A hydraulic valve needs a plate for its maker's name on the right flank of its iron head. The flank is flat over 34 mm of length and 36 mm of height, with raised screw bosses at both ends.

Two grooved rivets hold the plate. Their holes in the head are 26 mm apart on a level line, 21 mm above the head's joint face and 15.5 mm below the top of the flat, and the plate is to be centred on them. The rivets have a 2 mm shank, 2.15 mm over the ridges and 4 mm long, and a round head 3.5 mm across. The holes are 4.5 mm deep.

It must stand oil mist and wiping, and leave no sharp corners for hands. There is no load beyond the driving of the rivets. Make it as large as the flat sensibly allows. 3,000 a year.

The flat flank allows a plate of 32 x 28 mm, which leaves 1 mm to the bosses at each end and, centred on the rivets, 1.5 mm to the top of the flat. Corners are rounded to 1 mm for the hands.

Aluminium 5052-H32 resists oil and damp without a coating. At 0.8 mm it stays flat under the rivet heads and leaves 3.2 mm of each shank in the iron, clear of the hole's floor.

The outline and both holes are laser cut in one pass, so 3,000 a year need no stamping tool, and the plate has no bends.

The holes are 2.5 mm, so the ridged shanks pass freely and small errors in the drilled pitch do no harm. The 3.5 mm heads still cover them by 0.5 mm all round. They lie 3 mm from the ends, which keeps 1.75 mm of metal outside each hole when the rivet is driven.

The model, in build123d:

```python
"""Name plate."""

from build123d import *

NAME_PLATE = (32, 28, 21)
PLATE_T, PLATE_R = 0.8, 1
RIVET_INSET = 3
RIVET_CLEAR_D = 2.5


def rivet_spots(plate):
    return [(way * (plate[0] / 2 - RIVET_INSET), 0) for way in (-1, 1)]


plate = NAME_PLATE

with BuildPart() as sheet:
    with BuildSketch():
        RectangleRounded(*plate[:2], PLATE_R)
        with Locations(rivet_spots(plate)):
            Circle(RIVET_CLEAR_D / 2, mode=Mode.SUBTRACT)
    extrude(amount=PLATE_T)

result = sheet.part
```
